A camera looks out of its underwater housing through this window. The camera tilts, and its axis lies 10.5 mm behind the window's inner face, so the view passes through at steep angles.

From the shoulder that it rests on (z = 0): the seat is a 52.1 mm bore, and the opening in the shoulder is 46 mm. A 51 x 2 O-ring lies in a groove in the bore wall, from z = 2.5 to 5.15, with a 55.2 mm root. The window is pushed in from the front, through that ring. A screwed ring with a 48 mm opening then holds its front face. That ring can be cut to suit a window up to 9 mm thick.

Water pressure is 0.5 MPa for hours at a time, and the water carries grit. Only 20 a year are needed.

The small number suggests a flat disc, turned from cast acrylic rod and polished. Steep views would suit a dome better: a flat window bends them, so that a camera tilted by 55° looks only 38° off the window's axis in water (sin 55° / 1.33 = 0.62), and nothing beyond about 49° can be seen. I accept that for a part this simple. Acrylic is clear and easily replaced when grit has scratched it.

Thickness comes from the pressure. Over the 46 mm opening, 7 mm gives 1.24 · 0.5 · 23² / 7² = 6.7 MPa. I want less than 10 MPa in acrylic that is loaded for hours, and 5 mm would reach 13. Seven millimetres also carries the edge well past the O-ring's groove, while a thicker disc would cut off more of the steep view.

The diameter is 52 mm, which squeezes the ring to 1.6 mm. The rear edge has a long chamfer, 0.4 mm deep over 1.1 mm, so that it slides through the ring without cutting it. The front edge has only 0.3 mm. The water's 1,060 N lands on the shoulder at under 3 MPa.

CAD program (OpenSCAD, mm):

```openscad
// Pane.

$fn = 180;

PANE_D = 52;
PANE_T = 7;

size = 0.3;  // chamfer at the upper end

rotate_extrude()
    polygon([
        [0, 0],
        [(PANE_D - 0.8) / 2, 0],
        [PANE_D / 2, 1.1],
        [PANE_D / 2, PANE_T - size],
        [PANE_D / 2 - size, PANE_T],
        [0, PANE_T]
    ]);
```
